A toy robot needs gripping hands that a child can turn at the wrist and that don't hurt or snap when the toy falls. Sizes are in mm from the forearm's end face, z up into the forearm.

- The forearm's end is 14.2 across. Its floor is 1.8 thick, with a hole of 4.8, and it is assembled as two halves that close round whatever stands in the hole.
- Above the floor is a room 9.2 across, up to z 4.5.
- The hand turns without end, by finger, and stays where it is left. It must not pull out.
- It carries a pen, 7 thick and 10 g, held crosswise.
- Room below the forearm: 20 across, 18 long.
- Number needed: 200,000 a year.

One soft piece can be joint, brake and gripper at once, so the hand is injection moulded in TPE.

Its peg is 5 across in the 4.8 hole, and that squeeze is the wrist's friction. Above the floor it ends in a head of 8.8 across and 2.2 thick, which clears the room by 0.2 all round. A head of 7.6 would hold in play but not against a hard pull. Stretched to 2.4 times its length, it is thin enough for the hole. In a TPE of 70 Shore A, with some 3 MPa on the neck's 18 mm², that takes about 50 N by estimate, and toy testing pulls with 90 N. The head of 8.8 must stretch to 3.2 times its length, and the TPE is about 85 Shore A: at some 6 MPa that gives about 110 N by estimate. Samples must hold the 90 N. The harder TPE also brakes the wrist more, with some 20 N mm by estimate; that is 3 N at the drum's rim, which a child's fingers can turn.

Under the forearm is a drum 12.4 across with a raised band, and from it four claws reach down to z -15.8. They stand on a radius of 6.6. On the diagonal their sleeves leave about 6.2, so a 7 mm pen spreads them slightly and is held by four soft contacts; its grip is to be tested.

A blind hole of 1.6 runs 4.5 deep through the peg, down to z -0.5, and keeps the peg's walls thin. Run on into the drum, it would still leave about 5.5 of rubber round it, which cools slowly and sinks. So the drum is cored from below, 5 across and up to z -2.5; that leaves a wall of 3.7 and 2 between the holes. The mould opens along the axis. Two slides form the peg's neck and the band, and the claws flex out of the steel.

The part in CadQuery (millimetres):

```python
"""Hand."""

import math
import cadquery as cq

mould_draft, least_draft = 1, 0.7
cuff_floor_t = 1.8
wrist_peg_d = 5
wrist_head_d = 8.8  # with TPE of 85 Shore A, so that a hard pull doesn't draw it through the hole
wrist_head_t = 2.2
hand_core_d, hand_core_end = 1.6, -0.5
drum_core_d, drum_core_end = 5, -2.5
drum_d, drum_h, drum_band_top, drum_band_h = 12.4, 6.4, -2, 1.8
claw_root_r, claw_r, claw_knuckle, claw_sleeve_end, claw_tip = 4.6, 6.6, -10.8, -13.8, -15.8


def tan(angle):
    return math.tan(math.radians(angle))


def pin(start, way, d, length, taper=mould_draft):
    """A round pin or hole, d across at start, that narrows on its way."""
    cone = cq.Solid.makeCone(d / 2, d / 2 - length * tan(taper), length, cq.Vector(*start), cq.Vector(*way))
    return cq.Workplane(obj=cone)


def bar(plane, w, h, length, taper=mould_draft, r=0.0):
    """A rib, pad or pocket, w by h on the plane, that narrows on its way; a negative length runs behind the plane."""
    sections = []
    for along, less in ((0, 0), (length, abs(length) * tan(taper))):
        section = cq.Sketch().rect(w - 2 * less, h - 2 * less)
        if r:
            section = section.vertices().fillet(r - less)
        sections.append(section.moved(cq.Location((0, 0, along))))
    return plane.placeSketch(*sections).loft(ruled=True)


def turned(*points):
    """A body of revolution about Z through (radius, height) points."""
    return cq.Workplane("XZ").polyline(points).close().revolve(360, (0, 0, 0), (0, 1, 0))


def claw():
    """One claw on the +X side of the hand: a root, two sleeves, a knuckle and a tip."""
    root, knuckle = cq.Vector(claw_root_r, 0, 0.6 - drum_h), cq.Vector(claw_r, 0, claw_knuckle)
    slant = cq.Workplane(cq.Plane(root, (0, 1, 0), knuckle - root))
    down = cq.Workplane(cq.Plane(knuckle, (0, 1, 0), (0, 0, -1)))
    out = cq.Workplane(cq.Plane((claw_r + 0.4, 0, claw_knuckle - 0.3), (0, 1, 0), (1, 0, 0)))
    length = (knuckle - root).Length
    return (
        bar(slant, 1.9, 1.9, length + 0.3, 0, 0.7)
        .union(bar(slant.workplane(offset=2), 2.5, 2.5, length - 2.6, 0, 0.9))
        .union(bar(down.workplane(offset=-0.2), 2.8, 2.8, claw_knuckle - claw_sleeve_end + 0.2, mould_draft, 1))
        .union(bar(down, 2, 2, claw_knuckle - claw_tip, mould_draft, 0.7))
        .union(bar(out, 1.9, 2.3, 1.7, 3, 0.4))
    )


def hand_core():
    """The blind hole down through the peg and into the drum."""
    top = cuff_floor_t + wrist_head_t
    return pin((0, 0, top), (0, 0, -1), hand_core_d, top - hand_core_end)


def make_hand():
    """About Z, from the forearm's end face."""
    r, peg, head, t = drum_d / 2, wrist_peg_d / 2, wrist_head_d / 2, cuff_floor_t
    top, band = t + wrist_head_t, drum_band_top - drum_band_h
    hand = turned((0, top), (head - 0.5, top), (head - 0.03, top - 0.5), (head, t + 0.05), (peg, t + 0.02), (peg, 0), (0, 0))  # peg
    hand = hand.union(
        turned((0, 0), (peg, 0), (r - 0.5, -0.06), (r - 0.25, -0.3), (r - 0.2, drum_band_top + 0.1), (r + 0.25, drum_band_top), (r + 0.25, band),
               (r, band - 0.1), (r, 0.4 - drum_h), (r - 0.4, -drum_h), (2, -drum_h - 0.7), (0, -drum_h - 0.7))
    )
    rib = cq.Workplane(cq.Plane((r - 1.2, 0, -0.4), (1, 0, 0), (0, 0, -1)))
    pad = cq.Workplane(cq.Plane((3.4, 0, 0.5 - drum_h), (1, 0, 0), (0, 0, -1)))
    quarter = (
        claw()
        .union(bar(rib, 2.8, 3.2, drum_h - 0.3, -least_draft, 0.3))
        .union(pin((r, 0, drum_band_top - drum_band_h / 2), (1, 0, 0), 1.4, 0.65, 20))
        .union(bar(pad, 4, 3, 1.5, 8))
    )
    for angle in (0, 90, 180, 270):
        hand = hand.union(quarter.rotate((0, 0, 0), (0, 0, 1), angle))
    return (
        hand.cut(hand_core())
        .cut(pin((0, 0, -drum_h - 1.2), (0, 0, 1), drum_core_d, drum_core_end + drum_h + 1.2))  # keeps the drum's wall thin
    )


result = make_hand()
```
